In hand pliers for 4 mm eyelets, one die enters the barrel and rolls its end outward and back onto the work. Design that die.

- Eyelet: bore 4.1 mm, barrel 4.65 mm outside, 0.8 mm standing beyond the work, to be rolled to about 5.6 mm.
- Seat: a 1.5 mm steel jaw with a 5.3 mm hole. Its face is the datum.
- The working face stands 7.0 mm above the datum.
- On a finished eyelet the opposing die's rim is 0.6 mm from that face. It has a 4.2 mm bore that starts 0.25 mm below the rim.
- The two axes may be 0.2 mm apart then, and the eyelet may start 0.4 mm to one side.
- Axial force reaches 1,090 N; the die should last for 10,000 eyelets.
- The jaw's flat is 7.5 mm wide, the whole jaw 13.5 mm.

Yearly need: 100,000.

The barrel must be centred first and curled second, so the face carries a pilot with a groove round its foot.

The pilot is 4.0 mm at its foot, just under the eyelet's bore, and 2.3 mm high. A parallel pilot would have 0.1 mm a side in the opposing 4.2 mm bore and would strike it when the axes are 0.2 mm apart. Tapered 15° a side, it is about 3.65 mm where it enters. That gives 0.27 mm a side with the axes in line, and still clears by 0.07 mm when they are 0.2 mm apart. A blunt cone with a rounded tip gathers an eyelet that starts to one side.

The taper runs smoothly into a groove of 0.4 mm radius that turns the barrel outward. The groove is only 0.15 mm deep, so the face stays clear of the work until the roll has seated.

Cold heading in C10C forms all this without undercuts. The face is case hardened; the tubular tail stays soft and is flared to 6.4 mm behind the jaw.

The model, in CadQuery:

```python
"""Post die. Shoulder on z = 0. The pilot centres the barrel and enters the other die, and the groove at its foot rolls the barrel back."""

from math import cos, radians, sin, sqrt, tan
import cadquery as cq

SHEET = 1.5
DIE_HOLE = 5.3
DIE_D, DIE_HEIGHT, EDGE_R = 9.5, 7, 0.3
PILOT_D, PILOT_LENGTH, PILOT_TIP_D, PILOT_HEIGHT, PILOT_R = 4, 1.5, 1, 2.3, 0.5  # a taper, then a blunt cone
PILOT_TAPER = 15  # a side: the pilot clears the other die's bore where the levers differ in reach, and never wedges in it
GROOVE_R, GROOVE_DEPTH = 0.4, 0.15  # the face stays clear of the work until the roll has seated
TAIL_PLAY = 0.1
TAIL_WALL = 0.5
SPREAD = 0.6  # a die's tail is flared so far, at 45 degrees
TAIL_FLOOR = 0.7  # from the shoulder to the floor of a blind tail


def flared_tail(blind):
    """A die's tubular tail: it runs down from z = 0 through the jaw and is flared behind it."""
    outside = (DIE_HOLE - TAIL_PLAY) / 2
    bore, knee = outside - TAIL_WALL, TAIL_PLAY / 2 - SHEET
    wall = TAIL_WALL / sqrt(2)  # the flare's wall, along x and along z
    tail = (
        cq.Workplane("XZ")
        .moveTo(outside, 0)
        .lineTo(outside, knee)
        .lineTo(outside + SPREAD, knee - SPREAD)
        .line(-wall, -wall)
        .lineTo(outside - wall, knee - wall)
        .tangentArcPoint((bore, knee), relative=False)
        .lineTo(bore, 0)
        .close()
        .revolve(360, (0, 0, 0), (0, 1, 0))
    )
    if blind:
        tail = tail.union(cq.Workplane("XY").circle(bore).extrude(-TAIL_FLOOR))
    return tail


lean, groove = radians(PILOT_TAPER), (PILOT_D / 2 + GROOVE_R, DIE_HEIGHT - GROOVE_DEPTH + GROOVE_R)
foot = (groove[0] - GROOVE_R * cos(lean), groove[1] - GROOVE_R * sin(lean))  # the taper runs smoothly into the groove
shoulder = DIE_HEIGHT + PILOT_LENGTH
pilot = [(foot[0] - (shoulder - foot[1]) * tan(lean), shoulder), (PILOT_TIP_D / 2, DIE_HEIGHT + PILOT_HEIGHT)]
pilot_corners = cq.selectors.NearestToPointSelector((*pilot[0], 0)) + cq.selectors.NearestToPointSelector((*pilot[1], 0))
half = (
    cq.Sketch()
    .polygon([
        (0, 0), (DIE_D / 2, 0), (DIE_D / 2, DIE_HEIGHT), (groove[0], DIE_HEIGHT),
        foot, *pilot, (0, pilot[1][1]), (0, 0),
    ])
    .vertices(">X")
    .fillet(EDGE_R)
    .reset()
    .vertices(pilot_corners)
    .fillet(PILOT_R)
    .reset()
    .push([groove])
    .circle(GROOVE_R, mode="s")
    .reset()
)
die = (
    cq.Workplane("XZ")
    .placeSketch(half)
    .revolve(360, (0, 0, 0), (0, 1, 0))
    .union(flared_tail(blind=True))
)

result = die
```
